Two folding blades need a hub that sits on top of a drone motor. Measure from the motor's flat top face, 36 mm across, on the shaft's axis.

The shaft's head stands 2 mm above that face and is 15.95 mm across. Four M3 threads lie round it on a 24 mm circle. Each blade turns on an upright 10 mm steel pin, 30 mm from the axis on opposite sides. The pin's head, 13 x 1.5 mm, is at the bottom and may not stand out. Just above the head, the pin's seat is 10.04 mm across. Each blade's root is an eye 30 mm across. With its washers and spring it fills exactly 10 mm under a flat top plate, which the hub also carries and which holds the pins' upper ends. The blades fold 101° either way.

At full speed each blade pulls outward with 2.5 kN. Together they lift 150 N, and the motor's torque is 5.7 N m. The hub works outdoors in spray. Make 1,200 a year.

The pull of the blades governs, and it should pass straight from pin to pin. I make the hub a bar 84 mm long and 24 mm wide with a 34 mm disc at its middle, milled from 6061-T6.

The floor under the blades is 6 mm thick. Beside a pin it keeps about 79 mm² after the recess for the head. The top plate holds the pin's other end, and the blade pulls about midway between the two, so the floor takes some 1.25 kN, or 16 MPa. Without the plate it would take all 2.5 kN, on a lever of 7.5 mm. Pull and bending together would then reach about 270 MPa, close to the alloy's yield of 276 MPa, so the hub must never run without its plate.

A block 24 mm long stays in the middle, 10 mm higher than the floor. It sets the gap for the blade roots and carries the plate. The eyes clear it by 3 mm, so they can turn.

A 16 mm bore centres the hub on the shaft's head, which matters for balance. Four M3 screws on the 24 mm circle clamp plate, block and motor together. The torque asks about 120 N of friction at each. The pins are pressed in from below, with their heads sunk in 1.5 mm recesses.

CAD program (FreeCAD, mm):

```python
"""Propeller hub."""

import math

import FreeCAD as App
import Part
from FreeCAD import Vector


def sin(degrees):
    return math.sin(math.radians(degrees))


def cos(degrees):
    return math.cos(math.radians(degrees))


def turned(x, y, degrees):
    return x * cos(degrees) - y * sin(degrees), x * sin(degrees) + y * cos(degrees)


def both_sides(half):
    return half + [(-x, y) for x, y in half[::-1] if x]


CLEAR = {3: 3.4, 4: 4.5, 5: 5.5, 6: 6.6}
SHAFT_HEAD_D = 16
BLADE_PIVOT_R = 30
BLADE_BOSS_T = 8.2
SHIM_T = 0.5
DISC_FITTED = 0.8
PIVOT_GAP = BLADE_BOSS_T + 2 * SHIM_T + DISC_FITTED
BLADE_PIN_D = 10
BLADE_PIN_HEAD = (13, 1.5)
HUB_W = 24
HUB_DISC_D = 34
HUB_T = 6
HUB_BLOCK_L = 24
HUB_H = HUB_T + PIVOT_GAP
HUB_SCREWS = [turned(12, 0, 45 + 90 * n) for n in range(4)]


def rods(places, d, start, end):
    """Upright round bodies, to be taken away as holes."""
    return [Part.makeCylinder(d / 2, end - start, Vector(x, y, start)) for x, y in places]


def propeller_outline():
    r = HUB_DISC_D / 2
    w = HUB_W / 2
    fillet = 10
    # centre of the fillet between the disc and the straight side
    cy = w + fillet
    cx = math.sqrt((r + fillet) ** 2 - cy ** 2)
    # where the fillet meets the disc, and its middle
    tx, ty = cx * r / (r + fillet), cy * r / (r + fillet)
    middle = (math.degrees(math.atan2(-cy, -cx)) - 90) / 2
    if middle > -90:
        middle += 0
    middle = (math.degrees(math.atan2(cy, cx)) + 180 + 270) / 2
    mx, my = cx + fillet * cos(middle), cy + fillet * sin(middle)

    half = [
        [(-tx, -ty), (0, -r), (tx, -ty)],
        [(tx, -ty), (mx, -my), (cx, -w)],
        [(cx, -w), (BLADE_PIVOT_R, -w)],
        [(BLADE_PIVOT_R, -w), (BLADE_PIVOT_R + w, 0), (BLADE_PIVOT_R, w)],
        [(BLADE_PIVOT_R, w), (cx, w)],
        [(cx, w), (mx, my), (tx, ty)],
    ]
    edges = []
    for side in (1, -1):
        for points in half:
            points = [Vector(side * x, side * y, 0) for x, y in points]
            curve = Part.Arc(*points) if len(points) == 3 else Part.LineSegment(*points)
            edges.append(curve.toShape())
    return Part.Face(Part.Wire(edges))


hub = propeller_outline().extrude(Vector(0, 0, HUB_H))
hub = hub.cut(rods(HUB_SCREWS, CLEAR[3], 0, HUB_H))
for x in (HUB_BLOCK_L / 2, -HUB_BLOCK_L / 2 - 2 * BLADE_PIVOT_R):
    hub = hub.cut(Part.makeBox(2 * BLADE_PIVOT_R, HUB_DISC_D, HUB_H, Vector(x, -HUB_DISC_D / 2, HUB_T)))
for d, depth in ((BLADE_PIN_D, HUB_T), (BLADE_PIN_HEAD[0] + 0.5, BLADE_PIN_HEAD[1])):
    hub = hub.cut(rods(both_sides([(BLADE_PIVOT_R, 0)]), d, 0, depth))
hub = hub.cut(rods([(0, 0)], SHAFT_HEAD_D, 0, HUB_H))  # centres on the shaft's head

result = hub
Part.show(result)
```
